Rear end of a servo motor, between housing and fan cowl. z from the flange face, y up.
- Housing: face z 288, bore 175.5, eight M8 at (±85, ±50) and (±50, ±85).
- Bearing 62 x 16 from z 289; must slide; wave washer 2.8 high behind.
- Coil heads and leads: radius 58 to 82, to z 304.
- Encoder and board, sealed off: cover pilot 93.96, seat z 338, four M4 at 45° on a 114 circle. M3 points: three at -120°, -30° and 120° on a 72 circle, z 316; two at (-32.5, ±14.5), z 313.
- Fan air goes forward outside diameter 179.
- Cowl: z 357, four M4 at (±91, ±65). Its fan reaches in to z 347.5.
- Sockets: power on top, z 331, hole 20, four M4 on 24 x 24; signal at +x, z 323, M16 x 1.5.
- M5 earth screw; lifting points for 65 kg. 1,500 a year.

So many bosses, ducts and rooms in one piece ask for a casting, and the quantity fits a gravity die in A356. Register, bearing seat and cover seat are turned; the four sides are milled to 196.

A 5 mm wall at z 306 to 311 divides coils from air. On it stands a cup, 94 inside at the cover's seat and 104 outside, as the dry encoder room. Air flows round the cup and through openings outside the 179 mm pot. Cast ducts carry the power and signal leads through this air space without opening it to them.

The bearing seat is 62.02, so the ring slides. Its floor is at z 307.8, which leaves the washer its 2.8. The corners are bevelled, except for lugs at z 318 to 339 with the lifting threads.

The walls behind the two sockets are cast solid, 19 thick and 35 wide, and freeze last. The cover bosses start 13 across on a 5 mm wall and also freeze after it. The die needs risers and chills at both.

The part in build123d (millimetres):

```python
"""Rear shield."""

import math
from build123d import *

HALF = 98  # half the width of flange and housing, and the height of the axis
BEVEL = 16  # corner bevels of housing and rear shield
DRAFT = 1
STOCK = 1.5  # machining stock on the castings
LEAD_IN = 0.5
GROOVE_W = 2.7
GROOVE_DEEP = 1.5
THREADS = {3: (0.5, 2.5, 3.4), 4: (0.7, 3.3, 4.5), 5: (0.8, 4.2, 5.5), 8: (1.25, 6.8, 9), 12: (1.75, 10.2, 13)}  # pitch, tap drill, clearance
RECESS = 59
EYE_DEPTH = 14
ROOM_D = 166  # the shields' room for the coil heads
HOUSING_TO = 288
REAR_REGISTER = 175.5
REGISTER_L = 5.5
REGISTER_PLAY = 0.04
STATOR_D = 175
REAR_BEARING, REAR_BEARING_Z = (30, 62, 16), 289  # 6206
SEAT_PLAY = 0.02
REAR_SHOULDER_D = 50
WAVE_H = 2.8
CLIP_Z = REAR_BEARING_Z + REAR_BEARING[2]
REAR_END = 357
LUG_FROM, LUG_TO, REAR_EYE = 318, 339, 87  # the lifting lugs; the dies part at their front faces
REAR_WALL_FROM, REAR_WALL_TO, REAR_HUB_D, REAR_HUB_Z = 306, 311, 80, 287.5
PLENUM_HALF, POT_D = 93.5, 179
REAR_SCREW, REAR_SEAT, REAR_SINK_D, REAR_RIB_FROM = (85, 50), 310, 15, 42
CUP_BORE, CUP_D, CUP_Z, CUP_SEAT_L = 94, 104, 338, 6  # the encoder's room
COVER_CIRCLE = 114
COVER_EAR_D = 11
COVER_THREAD = 10
DUCT_W, DUCT_WALL, DUCT_OUT = 26, 4, 80
SIGNAL_DUCT, POWER_DUCT, POWER_PAD = (52, 333), (59, 341.5), (84, 343.5)  # nearest to the axis, and furthest back
POWER_Z, POWER_HOLE, POWER_PATTERN, POWER_THREAD = 331, 20, 24, 10
SIGNAL_Z, SIGNAL_THREAD, SIGNAL_PITCH = 323, 16, 1.5
EARTH_Z, EARTH_THREAD, EARTH_ANGLE = 305, 10, 45
COWL_SCREW, COWL_THREAD = (91, 65), 10
ARM_Z = 313
ARM_EYE = (-32.5, 14.5)
BOARD_Z = 316
BOARD_OUT = 44
POST_CIRCLE, POST_ANGLES, POST_D, POST_THREAD = 72, (-120, -30, 120), 8, 6


def polar(radius, angle):
    return radius * math.cos(math.radians(angle)), radius * math.sin(math.radians(angle))


def slope(angle, length):
    return length * math.tan(math.radians(angle))


def ring_of(diameter, count=4, start=45):
    return [polar(diameter / 2, start + 360 * k / count) for k in range(count)]


def four_of(x, y):
    return [(x, y), (-x, y), (-x, -y), (x, -y)]


def eight_of(x, y):
    return [(x, y), (y, x), (-y, x), (-x, y), (-x, -y), (-y, -x), (y, -x), (x, -y)]


def side(angle, distance=HALF):
    """The plane of a side that looks toward that angle: x runs across it, y along the motor."""
    return Plane((*polar(distance, angle), 0), x_dir=(*polar(1, angle + 90), 0), z_dir=(*polar(1, angle), 0))


def section(*points):
    """Half of a round body from (radius, z) points; a third number rounds that corner."""
    with BuildSketch(Plane.XZ) as half:
        with BuildLine():
            Polyline(*[p[:2] for p in points], close=True)
        make_face()
        for p in points:
            if len(p) > 2:
                fillet(half.vertices().sort_by_distance((p[0], p[1], 0))[0], p[2])
    return half.sketch


def octagon(half, bevel):
    with BuildSketch() as outline:
        Polygon(*eight_of(half, half - bevel), align=None)
    return outline.sketch


def groove(diameter, z):
    """Section points of an O-ring groove from z on, in a register of that diameter."""
    floor = round(diameter, 1) / 2 - GROOVE_DEEP
    return [(diameter / 2, z), (floor, z), (floor, z + GROOVE_W), (diameter / 2, z + GROOVE_W)]


def drill_depth(size, depth):
    return depth + 3 * THREADS[size][0]


def tapped(size, depth, point=140):
    """What drill and tap take out of a blind hole, from z = 0 down."""
    core, drilled = THREADS[size][1] / 2, drill_depth(size, depth)
    with BuildPart() as hole:
        revolve(section((0, 1), (size / 2, 1), (size / 2, -depth), (core, -depth), (core, -drilled), (0, -drilled - slope(90 - point / 2, core))), Axis.Z)
    return hole.part


def rod(diameter, z0, z1):
    return Solid.make_cylinder(diameter / 2, z1 - z0, Plane.XY.offset(z0))


REAR_GROOVE_Z = HOUSING_TO - (REGISTER_L + GROOVE_W) / 2


def air_passages():
    """Where the air goes through the rear shield's wall, between pot and skin."""
    with BuildSketch() as passages:
        add(octagon(PLENUM_HALF, BEVEL - 2))
        Circle(POT_D / 2, mode=Mode.SUBTRACT)
        with PolarLocations(0, 4):
            with Locations((HALF, (REAR_RIB_FROM + RECESS) / 2), (HALF, -(REAR_RIB_FROM + RECESS) / 2)):
                Rectangle(2 * (HALF - RECESS), RECESS - REAR_RIB_FROM, mode=Mode.SUBTRACT)
        with Locations(*four_of(HALF, COWL_SCREW[1] - 2)):  # the feet of the cowl's bosses
            Rectangle(2 * (HALF - COWL_SCREW[0] + 6.5), 17, mode=Mode.SUBTRACT)
        with PolarLocations(HALF, 2, 0, 180):  # the feet of the ducts
            Rectangle(HALF, DUCT_W + 2 * DUCT_WALL + 2, mode=Mode.SUBTRACT)
        with PolarLocations(HALF, 2, 180, 180):
            Rectangle(HALF, 8, mode=Mode.SUBTRACT)
        fillet(passages.vertices(), 1.5)
    return passages.sketch


def duct_cores():
    """The cored ways for the signal leads (to the +x side) and the power leads (to the top)."""
    with BuildPart() as cores:
        for angle, (inner, end) in ((0, SIGNAL_DUCT), (90, SIGNAL_DUCT), (90, POWER_DUCT)):
            with BuildSketch(Plane.XY.offset(REAR_WALL_FROM - 5)):
                with PolarLocations((inner + DUCT_OUT) / 2, 1, angle):
                    RectangleRounded(DUCT_OUT - inner + 1, DUCT_W + 1, 4)
            extrude(amount=end - REAR_WALL_FROM + 5, taper=DRAFT)
    return cores.part


def rear_casting():
    """The rear shield as it leaves the die."""
    nose, face, tail = HOUSING_TO - REGISTER_L - STOCK, HOUSING_TO - STOCK, REAR_END + STOCK
    hub, room, cup, rim, bore = REAR_HUB_D / 2, ROOM_D / 2, CUP_BORE / 2 - 1, CUP_Z + STOCK, REAR_BEARING[1] / 2 - STOCK
    floor, register, core = CLIP_Z + WAVE_H - STOCK, STATOR_D / 2 + 1, REAR_SHOULDER_D / 2 - STOCK
    with BuildPart() as casting:
        skin = Plane.XY.offset(LUG_FROM) * octagon(HALF + STOCK, BEVEL + 2 * STOCK - 0.5)
        extrude(skin, tail - LUG_FROM, dir=(0, 0, 1), taper=DRAFT)
        extrude(skin, face - LUG_FROM, taper=DRAFT)
        with BuildSketch(Plane.XY.offset(LUG_FROM)):
            RectangleRounded(2 * (HALF + STOCK), 2 * (HALF + STOCK), 5)
        extrude(amount=LUG_TO - LUG_FROM, taper=DRAFT)
        revolve(section((0, nose), (register, nose), (register + 0.2, face), (0, face)), Axis.Z)
        # the plenum behind the wall, and the passages through it
        with BuildSketch(Plane.XY.offset(REAR_WALL_TO)) as plenum:
            add(octagon(PLENUM_HALF, BEVEL - 2))
            fillet(plenum.vertices(), 1.5)
        extrude(amount=tail - REAR_WALL_TO, taper=-DRAFT, mode=Mode.SUBTRACT)
        extrude(Plane.XY.offset(REAR_WALL_TO) * air_passages(), face - REAR_WALL_TO, taper=-DRAFT, mode=Mode.SUBTRACT)
        # the encoder's cup, the ducts, bosses and posts
        revolve(section((cup - 0.7, REAR_WALL_TO), (CUP_D / 2 + 0.7, REAR_WALL_TO), (CUP_D / 2, rim), (cup, rim)), Axis.Z)
        for angle, (inner, end) in ((0, SIGNAL_DUCT), (90, SIGNAL_DUCT), (90, POWER_DUCT), (90, POWER_PAD)):
            with BuildSketch(Plane.XY.offset(REAR_WALL_TO)):
                with PolarLocations((inner - DUCT_WALL + HALF - 1) / 2, 1, angle):
                    RectangleRounded(HALF - 1 - inner + DUCT_WALL, DUCT_W + 2 * DUCT_WALL + 1, 1.5)
            extrude(amount=end + DUCT_WALL - REAR_WALL_TO, taper=DRAFT)
        for places, diameter, top in (
            (ring_of(COVER_CIRCLE), COVER_EAR_D + 2, rim),
            (four_of(*COWL_SCREW), 12, tail),
            ([polar(POST_CIRCLE / 2, a) for a in POST_ANGLES], POST_D, BOARD_Z + 1),
            ([ARM_EYE, (ARM_EYE[0], -ARM_EYE[1])], POST_D, ARM_Z + 1),
        ):
            with BuildSketch(Plane.XY.offset(REAR_WALL_TO)):
                with Locations(*places):
                    Circle(diameter / 2)
            extrude(amount=top - REAR_WALL_TO, taper=1.5 * DRAFT)
        # the room for the coil heads, round the bearing's hub
        revolve(section((0, nose), (room, nose), (room - 0.8, REAR_WALL_FROM, 1.5), (hub + 0.7, REAR_WALL_FROM, 4), (hub, REAR_HUB_Z, 2), (bore, REAR_HUB_Z), (bore - 0.7, floor), (core, floor), (core - 0.2, REAR_WALL_TO), (0, REAR_WALL_TO)), Axis.Z, mode=Mode.SUBTRACT)
        add(duct_cores(), mode=Mode.SUBTRACT)
        with BuildSketch(Plane.XY.offset(REAR_WALL_FROM)):
            with PolarLocations(COVER_CIRCLE / 2, 1, EARTH_ANGLE):
                Circle(6)
        extrude(amount=EARTH_Z - 1 - REAR_WALL_FROM, taper=5)
    return casting.part


def rear_bores():
    """Turned from the front: the bearing's seat. From the rear: the cover's seat."""
    bore, floor, cup = (REAR_BEARING[1] + SEAT_PLAY) / 2, CLIP_Z + WAVE_H, CUP_BORE / 2
    bearing = [(bore + 1, REAR_HUB_Z), (bore, REAR_HUB_Z + 1), (bore, floor), (REAR_SHOULDER_D / 2, floor), (REAR_SHOULDER_D / 2, REAR_WALL_TO + 0.5)]
    cover = [(cup + 0.8, CUP_Z), (cup, CUP_Z - 0.8), (cup, CUP_Z - CUP_SEAT_L), (cup - 2, CUP_Z - CUP_SEAT_L - 1)]
    return bearing, cover


def rear_threads():
    """Tapped from the rear: places, height of the face, size, depth and the diameter faced."""
    return [
        (four_of(*COWL_SCREW), REAR_END, 4, COWL_THREAD, 10),
        (ring_of(COVER_CIRCLE), CUP_Z, 4, COVER_THREAD, 16),
        ([polar(POST_CIRCLE / 2, a) for a in POST_ANGLES], BOARD_Z, 3, POST_THREAD, 10),
        ([ARM_EYE, (ARM_EYE[0], -ARM_EYE[1])], ARM_Z, 3, POST_THREAD + 1, 10),
    ]


bearing, cover = rear_bores()
register, nose, far = REAR_REGISTER - REGISTER_PLAY, HOUSING_TO - REGISTER_L, 1.5 * HALF
with BuildPart() as shield:
    add(rear_casting())
    revolve(section((far, HOUSING_TO), (far, nose - 5), (0, nose - 5), (0, nose), (register / 2 - LEAD_IN, nose), (register / 2, nose + LEAD_IN), *groove(register, REAR_GROOVE_Z), (register / 2, HOUSING_TO)), Axis.Z, mode=Mode.SUBTRACT)
    revolve(section((0, REAR_HUB_Z), *bearing, (0, REAR_WALL_TO + 0.5)), Axis.Z, mode=Mode.SUBTRACT)
    revolve(section((0, CUP_Z + 5), (CUP_D / 2 + 1, CUP_Z + 5), (CUP_D / 2 + 1, CUP_Z), *cover, (0, cover[-1][1])), Axis.Z, mode=Mode.SUBTRACT)
    with Locations((0, 0, REAR_END)):  # the four sides and the rear face are machined
        Box(2 * HALF, 2 * HALF, REAR_END, align=(Align.CENTER, Align.CENTER, Align.MAX), mode=Mode.INTERSECT)
    with Locations(*eight_of(*REAR_SCREW)):
        add([rod(REAR_SINK_D, REAR_SEAT, REAR_WALL_TO + 2), rod(THREADS[8][2], HOUSING_TO, REAR_SEAT)], mode=Mode.SUBTRACT)
    for places, top, size, depth, spot in rear_threads():
        with Locations((0, 0, top)), Locations(*places):
            add([tapped(size, depth), rod(spot, 0, STOCK + 0.5)], mode=Mode.SUBTRACT)
    with Locations((*polar(COVER_CIRCLE / 2, EARTH_ANGLE), EARTH_Z)):
        add([tapped(5, EARTH_THREAD), rod(16, 0, 2)], rotation=(180, 0, 0), mode=Mode.SUBTRACT)
    with Locations(*[side(a) for a in (0, 90, 180, 270)]), Locations((REAR_EYE, (LUG_FROM + LUG_TO) / 2)):
        add(tapped(8, EYE_DEPTH + 2), mode=Mode.SUBTRACT)
    with Locations(side(90)), Locations((0, POWER_Z)):
        Hole(POWER_HOLE / 2, HALF - DUCT_OUT + 2)
        with GridLocations(POWER_PATTERN, POWER_PATTERN, 2, 2):
            add(tapped(4, POWER_THREAD), mode=Mode.SUBTRACT)
    with Locations(side(0)), Locations((0, SIGNAL_Z)):
        Hole(SIGNAL_THREAD / 2, HALF - DUCT_OUT + 3)
        Hole((SIGNAL_THREAD - SIGNAL_PITCH) / 2, HALF - BOARD_OUT)

result = shield.part
```
